We need the carrier that hangs a robot's shoulder drive in its base. Datum: the reducer's mounting face, z = 0, on the joint's axis; rear at 270°.

- Base: 146 mm bore, seat at z = 90.5 in a 167.4 mm recess, six M5 threads at radius 77.5 (12, 63, 117, 168, 243, 297°).
- Reducer, above z = 0: 85 mm spline ring, sixteen M4 screws from below at radius 38.5.
- Motor adapter, below z = -11: 64 mm spigot, four M4 at radius 46.5. Spigot and spline must be concentric within hundredths.
- A cable drum of radius 57 turns from z = 4 up. Cables roll round it out to radius 67.9, between z = 3.5 and 84.5. They enter at the rear through a clamped rubber seal: slot 13 mm wide at radius 62.8, end centres 32 mm each way along the arc; two M4 at radius 58, ±41°.
- On top: a 2 mm cover ring, held by two M4 at radius 77.5 (0 and 180°), and M8 stop bolts, 12 mm long with their heads on that ring, at radius 77, 15, 45, 75 and 120° each side of the rear.

Peak 178 N m turning, 235 N m tilting. 1,500 yearly.

The seat is 90.5 mm above the reducer, so the part becomes a deep cup with a rim. Turned from solid bar it would start at 6.7 kg and end near 1 kg. I cast it in A356 in a gravity die, flange up, and turn it all over.

The inside wall has a radius of 69.5 mm, 1.6 mm outside the cables, and is machined smooth because they roll along it. The wall is 3 mm thick and grows to 3.4 mm where it centres in the base over 18 mm.

The floor is 11 mm thick under the reducer. An 85 mm recess, 3 mm deep, and the 64 mm bore below it centre reducer and motor adapter on one axis.

The rim is 12 mm thick and tapped right through for the M8 stop bolts. These are 12 mm long and first pass the 2 mm cover ring, so 12 - 2 = 10 mm of thread holds them. The M5 heads are sunk 6 mm so that the cover ring lies flat. At 178 N m each M5 joint carries 178 / 0.0775 / 6 = 383 N by friction. The cable slot is milled through the floor, with a shallow wider recess below for the seal's lip.

The model, in CadQuery:

```python
"""Reducer flange. Hangs in the base's rim. Its floor carries reducer and motor, its wall guides the harness loop."""

import math
import cadquery as cq

PITCH = {4: 0.7}
CLEARANCE = {4: 4.5, 5: 5.5}
COUNTERBORE = {4: 8, 5: 9.5}


def polar(r, angle):
    return (r * math.cos(math.radians(angle)), r * math.sin(math.radians(angle)))


LEAD_IN = 0.5

J1_REDUCER_SPLINE, J1_REDUCER_TEETH = 85, 64
J1_REDUCER_SPLINE_BOLT_R = 38.5
SPLINE_BOLTS = 16
SPLINE_BOLT_FIRST = 180 / SPLINE_BOLTS
SPLINE_PILOT = 3
SEAT = 11  # wall between a circular spline and its motor flange
J1_FLANGE_BOLT_R = 46.5
CUP_SEAT_Z = 250.5
CUP_FLANGE_R, CUP_FLANGE, CUP_R, CUP_INSIDE_R, CUP_PLAY = 83.5, 12, 73, 69.5, 0.2
CUP_Z = 160  # face of the J1 circular spline above the table
CUP_TOP = CUP_SEAT_Z + CUP_FLANGE - CUP_Z
RIM_BOLT_R, J1_STOP_R = 77.5, 77
RIM_BOLTS = [polar(RIM_BOLT_R, a) for a in (12, 63, 117, 168, 243, 297)]
RING_SCREWS = [polar(RIM_BOLT_R, a) for a in (0, 180)]
J1_STOPS = [polar(J1_STOP_R, 270 + side * a) for a in (15, 45, 75, 120) for side in (-1, 1)]  # each stop bolt can be moved on, to end its side's swing at 123, 93 or 48 degrees
STOP_BOLT = 8

# Clamps the harness at the end of a fold: a rubber grommet in a slot behind the joint, and a steel ring that two screws draw down its tapered head.
BASE_GLAND_R = 62.8
BASE_GLAND_END = 32  # the centres of the slot's ends, along r from the rear
BASE_GLAND_EAR_R = 58
BASE_GLAND_EAR_ANGLE = 41
SLOT_WIDTH = 13
SLOT_DEPTH = 14
LIP_ROOM = 1.6
LIP_ROOM_WIDTH = 16


def ears(rear=180):
    return [polar(BASE_GLAND_EAR_R, rear + side * BASE_GLAND_EAR_ANGLE) for side in (-1, 1)]


def contour(*points):
    """Corners (r, z) of a turned outline; a third number is the chamfer there."""
    out = []
    for k, p in enumerate(points):
        if len(p) == 2:
            out.append(p)
            continue
        for q in (points[k - 1], points[(k + 1) % len(points)]):
            f = p[2] / math.dist(p[:2], q[:2])
            out.append((p[0] + (q[0] - p[0]) * f, p[1] + (q[1] - p[1]) * f))
    return out


def harness_slot(r, end, width, depth, z=0, rear=180):
    half = math.degrees(end / r)
    first, last = rear - half, rear + half
    inner, outer = r - width / 2, r + width / 2

    def tip(angle, side):
        x, y = polar(r, angle)
        dx, dy = polar(width / 2, angle + side * 90)
        return (x + dx, y + dy)

    return (
        cq.Workplane("XY", origin=(0, 0, z))
        .moveTo(*polar(outer, first))
        .threePointArc(polar(outer, rear), polar(outer, last))
        .threePointArc(tip(last, 1), polar(inner, last))
        .threePointArc(polar(inner, rear), polar(inner, first))
        .threePointArc(tip(first, -1), polar(outer, first))
        .close()
        .extrude(depth)
    )


CUP_OUTSIDE = contour((J1_REDUCER_TEETH / 2 + 1, -SEAT), (CUP_R - 0.5, -SEAT, 1), (CUP_R - 0.5, CUP_TOP - CUP_FLANGE - 20), (CUP_R - CUP_PLAY / 2, CUP_TOP - CUP_FLANGE - 18),
                      (CUP_R - CUP_PLAY / 2, CUP_TOP - CUP_FLANGE), (CUP_FLANGE_R, CUP_TOP - CUP_FLANGE, LEAD_IN), (CUP_FLANGE_R, CUP_TOP))
CUP_INSIDE = contour((CUP_INSIDE_R + LEAD_IN, CUP_TOP), (CUP_INSIDE_R, CUP_TOP - LEAD_IN), (CUP_INSIDE_R, SPLINE_PILOT, 1), (J1_REDUCER_SPLINE / 2, SPLINE_PILOT, LEAD_IN), (J1_REDUCER_SPLINE / 2, 0),
                     (J1_REDUCER_TEETH / 2, 0, 0.3), (J1_REDUCER_TEETH / 2, -SEAT + 1))

cup = cq.Workplane("XZ").polyline(CUP_OUTSIDE + CUP_INSIDE).close().revolve(360, (0, 0, 0), (0, 1, 0))

# Holes in the rim, from above. Threads are plain, at their major diameter.
cup = (
    cup.copyWorkplane(cq.Workplane("XY", origin=(0, 0, CUP_TOP)))
    .pushPoints(RIM_BOLTS).cboreHole(CLEARANCE[5], COUNTERBORE[5], 6, CUP_FLANGE)
    .pushPoints(J1_STOPS).hole(STOP_BOLT, CUP_FLANGE)
    .pushPoints(RING_SCREWS).hole(4, CUP_FLANGE)
)

# Holes in the floor, from below: circular spline, motor and gland.
cup = (
    cup.copyWorkplane(cq.Workplane("XY", origin=(0, 0, -SEAT)))
    .polarArray(J1_REDUCER_SPLINE_BOLT_R, SPLINE_BOLT_FIRST, 360, SPLINE_BOLTS).circle(CLEARANCE[4] / 2).cutBlind(SEAT)
    .polarArray(J1_REDUCER_SPLINE_BOLT_R, SPLINE_BOLT_FIRST, 360, SPLINE_BOLTS).circle(COUNTERBORE[4] / 2).cutBlind(4.5)
    .polarArray(J1_FLANGE_BOLT_R, 0, 360, 4).circle(4 / 2).cutBlind(SEAT + SPLINE_PILOT)
    .pushPoints(ears(270)).circle(4 / 2).cutBlind(9)
    .pushPoints(ears(270)).circle((4 - PITCH[4]) / 2).cutBlind(9 + 2 * PITCH[4])
)

for width, depth in ((SLOT_WIDTH, SLOT_DEPTH + 1), (LIP_ROOM_WIDTH, LIP_ROOM)):
    cup = cup.cut(harness_slot(BASE_GLAND_R, BASE_GLAND_END, width, depth, -SEAT, 270))

result = cup
```
